Each tooth of a motor stator needs an insulator on both ends of its steel stack, the same piece front and rear; 2.4 million a year. It insulates a 200 V coil and holds its turns.

Heights are from the stack's end, distances from the motor's axis. The tooth is 4.4 mm wide and joins the yoke at 25 mm. A tab 3 x 1.8 mm stands 0.2 mm proud at 21 mm, at the rear. The yoke's back has a notch 2 mm wide with its floor at 26.5. Teeth repeat every 30 degrees, the rotor turns at 15.1 and the housing starts at 27.6.

Aramid tape 0.18 mm thick is first wound round the tooth and both its insulators. The wire over it is 0.6 mm thick, in up to six layers. Two star-swaged terminal pins at the rear, 0.7 x 5.2 mm, start 0.9 above the steel, 25.9 out and 2.2 to each side. A circuit board rests 4.7 above the steel. Expect 112 °C.

Glass-filled PBT, grade V0, stands the heat and flows into thin walls, and the count calls for moulding.

A saddle 0.9 mm thick covers the tooth's end, with its edges rounded to 0.5 mm so that the wire isn't bent sharply. It has a window of 3.8 x 2.4 mm over the raised tab; otherwise it would rock on it. The window bares steel under the coil, so the tape must cover it whole.

Two flanges hold the turns: 0.8 mm thick at the rotor's end and 0.85 at the yoke. Both stop 0.15 mm short of the middle of the slot. The outer one rises to 4.7 mm as three posts, which support the board, and the wire passes between them to its pins.

The pins sit in a block 3 mm high, so 2.1 mm of each is held, with 0.9 mm of plastic between pin and steel. The seats have the pins' own diameter, and the swaged wings cut into the plastic. A peg 1.5 mm long drops into the yoke's notch. Draft is only 0.5 degrees on the walls, to keep winding room.

The model, in FreeCAD:

```python
"""Bobbin end. A saddle between two flanges, with seats for two pins and a peg for the notch in the tooth's back; z = 0 lies on the stack's end, heights above the steel run to -z, and the peg points to +z. x runs out from the motor's axis."""

import math
import FreeCAD as App
import Part
from FreeCAD import Vector

CORE_DRAFT = 3
MOULD_DRAFT = 1
TEETH = 12
TOOTH_W = 4.4
YOKE = 25
BACK_NOTCH = (26.5, 2)  # floor, width
TOOTH_INTERLOCK_AT = 21
SADDLE_T = 0.9
SADDLE_R = 0.5
SADDLE_WINDOW = (3.8, 2.4)  # length, width
BOBBIN_FRONT = 16
BOBBIN_FRONT_WALL = 0.8
BOBBIN_WALL = 0.85
BOBBIN_DRAFT = 0.5
BOBBIN_H = 4.7
BOBBIN_BACK = 27.4
BOBBIN_PEG_H = 1.5
PIN = (0.7, 5.2)  # diameter, length
PIN_AT = (25.9, 2.2)  # along the tooth, and to each side of it
PIN_FLOOR = 0.9  # of plastic between pin and stack
PIN_BLOCK = (6.8, 3)  # width, height
PIN_WINDOW = 2.2  # in the outer flange, for the wire's wrap
SLOT_GAP = 0.15  # from a bobbin to the middle of the slot


def tan(angle):
    return math.tan(math.radians(angle))


TOOTH_PINS = [(PIN_AT[0], side * PIN_AT[1]) for side in (-1, 1)]  # start, finish


def slot_side(x):
    """How far a bobbin may reach from its tooth's middle, x out from the axis."""
    return x * tan(180 / TEETH) - SLOT_GAP


def prism(points, direction):
    """Extrude the polygon through the points."""
    return Part.Face(Part.makePolygon(points + points[:1])).extrude(direction)


def tapered_wall(x, wall, y0, y1, height, draft):
    """Wall from z = 0 down, with draft on its four sides."""
    d = height * tan(draft)
    along = prism(
        [Vector(x, y0, 0), Vector(x + wall, y0, 0), Vector(x + wall - d, y0, -height), Vector(x + d, y0, -height)],
        Vector(0, y1 - y0, 0),
    )
    across = prism(
        [Vector(x, y0, 0), Vector(x, y1, 0), Vector(x, y1 - d, -height), Vector(x, y0 + d, -height)],
        Vector(wall, 0, 0),
    )
    return along.common(across)


def rounded_outline(x0, x1, y, r, z, all_corners):
    """Rectangle reaching y to each side, rounded at x1 and, with all_corners, at x0 too."""
    c = r * (1 - math.sqrt(0.5))
    f = r if all_corners else 0

    def line(a, b):
        return Part.LineSegment(Vector(*a, z), Vector(*b, z)).toShape()

    def arc(a, b, c):
        return Part.Arc(Vector(*a, z), Vector(*b, z), Vector(*c, z)).toShape()

    edges = [
        line((x0 + f, -y), (x1 - r, -y)),
        arc((x1 - r, -y), (x1 - c, -y + c), (x1, -y + r)),
        line((x1, -y + r), (x1, y - r)),
        arc((x1, y - r), (x1 - c, y - c), (x1 - r, y)),
        line((x1 - r, y), (x0 + f, y)),
    ]
    if all_corners:
        edges.append(arc((x0 + r, y), (x0 + c, y - c), (x0, y - r)))
    edges.append(line((x0, y - f), (x0, -y + f)))
    if all_corners:
        edges.append(arc((x0, -y + r), (x0 + c, -y + c), (x0 + r, -y)))
    return Part.Wire(edges)


def tapered_block(x0, x1, width, r, height, draft, all_corners=True):
    """Rounded block from z = 0 to z = height, narrowing away from z = 0."""
    d = abs(height) * tan(draft)
    start = rounded_outline(x0, x1, width / 2, r, 0, all_corners)
    end = rounded_outline(x0 + d, x1 - d, width / 2 - d, r - d, height, all_corners)
    return Part.makeLoft([start, end], True, True)


def bobbin_walls(draft):
    """Both flanges and the block for the terminal pins; z = 0 lies on the stack's end."""
    walls = []
    for x, wall, height in ((BOBBIN_FRONT, BOBBIN_FRONT_WALL, BOBBIN_H), (YOKE, BOBBIN_WALL, PIN_BLOCK[1])):
        walls.append(tapered_wall(x, wall, -slot_side(x), slot_side(x), height, draft))
    # three posts hold the upper layers and carry the board; the wire passes between them
    inner = PIN_AT[1] - PIN_WINDOW / 2
    outer = PIN_AT[1] + PIN_WINDOW / 2
    end = 2 * PIN_AT[1]
    for y0, y1 in ((-end, -outer), (-inner, inner), (outer, end)):
        walls.append(tapered_wall(YOKE, BOBBIN_WALL, y0, y1, BOBBIN_H, draft))
    block = tapered_block(
        YOKE + BOBBIN_WALL / 2, BOBBIN_BACK, PIN_BLOCK[0], 1.2, -PIN_BLOCK[1], draft, all_corners=False
    )
    walls.append(block)
    return walls[0].multiFuse(walls[1:]).removeSplitter()


saddle_x = BOBBIN_FRONT + BOBBIN_WALL / 2
top = TOOTH_W / 2
bottom = top - SADDLE_T * tan(BOBBIN_DRAFT)
saddle = prism(
    [
        Vector(saddle_x, -top, 0),
        Vector(saddle_x, top, 0),
        Vector(saddle_x, bottom, -SADDLE_T),
        Vector(saddle_x, -bottom, -SADDLE_T),
    ],
    Vector(YOKE - BOBBIN_FRONT, 0, 0),
)
saddle = saddle.makeFillet(
    SADDLE_R, [e for e in saddle.Edges if e.BoundBox.XLength > 1 and e.BoundBox.ZMax < -SADDLE_T / 2]
)
bobbin = saddle.fuse(bobbin_walls(BOBBIN_DRAFT)).removeSplitter()

# the saddle is open over the interlock
window = tapered_block(
    TOOTH_INTERLOCK_AT - SADDLE_WINDOW[0] / 2,
    TOOTH_INTERLOCK_AT + SADDLE_WINDOW[0] / 2,
    SADDLE_WINDOW[1],
    0.5,
    -SADDLE_T,
    CORE_DRAFT,
)
bobbin = bobbin.cut(window)
for x, y in TOOTH_PINS:
    bobbin = bobbin.cut(Part.makeCylinder(PIN[0] / 2, PIN[1], Vector(x, y, -PIN_FLOOR - PIN[1])))

peg = tapered_block(BACK_NOTCH[0] + 0.05, BOBBIN_BACK, BACK_NOTCH[1] - 0.1, 0.3, BOBBIN_PEG_H, MOULD_DRAFT)
bobbin = bobbin.fuse(peg).removeSplitter()

result = bobbin
Part.show(result)
```
